- Role: one of two parallel beams of a robot's vacuum gripper. It carries four suction cups and feeds them all from one hose.
- Lengths are measured from the rail's middle.
- Cups: G1/4 male stems 8 mm long, at ±135 and ±405 mm, facing the load.
- Mounting plate: 15 mm thick, 190 mm wide, lying on the same side as the cups, with 5.5 mm holes at ±25 and ±75 mm.
- Hose fitting: G1/4, at -240 mm, on the side away from the load.
- Load: 19 kg per rail at up to 2 g.
- Every gram counts against the robot's payload.
- Must hold vacuum for years without care.
- 600 needed each year.

A closed tube can be beam and vacuum line in one, which saves a manifold and three hoses. The rail is 40 x 40 x 8 square tube in 6063-T6, sawn to 900 mm, drilled and tapped. That puts 45 mm of tube beyond the outer cups, where plugs can close the ends.

Bending doesn't set the wall. Each cup takes about 93 N; the outer one, 310 mm from the plate's edge, bends the rail by less than 0.1 mm, and the stress is about 4 MPa. The threads do set it: 8 mm gives a G1/4 stem six turns, where a 3 mm wall would give two.

The four M5 threads for the plate go through the same wall into the vacuum space, so their screws are set with sealing threadlocker. Each rail weighs about 2.5 kg, the price of doing without welded bosses.

The model, in FreeCAD:

```python
"""Gripper rail."""

import FreeCAD as App
import Part
from FreeCAD import Vector

G14 = 13.16  # ISO 228 G1/4

RAIL = 40
RAIL_WALL = 8
RAIL_L = 900
RAIL_SCREWS, CUPS, RAIL_PORT = [(x, 0) for x in (-75, -25, 25, 75)], [(x, 0) for x in (-405, -135, 135, 405)], (-240, 0)


def square_bar(size):
    """A square bar along x, centred on the origin."""
    return Part.makeBox(RAIL_L, size, size, Vector(-RAIL_L / 2, -size / 2, -size / 2))


def holes(points, d, z):
    """Holes through one wall, upwards from z."""
    return [Part.makeCylinder(d / 2, RAIL_WALL, Vector(x, y, z)) for x, y in points]


rail = square_bar(RAIL).cut(square_bar(RAIL - 2 * RAIL_WALL))  # carries the vacuum to the cups

cups = holes(CUPS, G14, RAIL / 2 - RAIL_WALL)
vacuum_port = holes([RAIL_PORT], G14, -RAIL / 2)
plate_screws = holes(RAIL_SCREWS, 5, RAIL / 2 - RAIL_WALL)

result = rail.cut(cups + vacuum_port + plate_screws).removeSplitter()
Part.show(result)
```
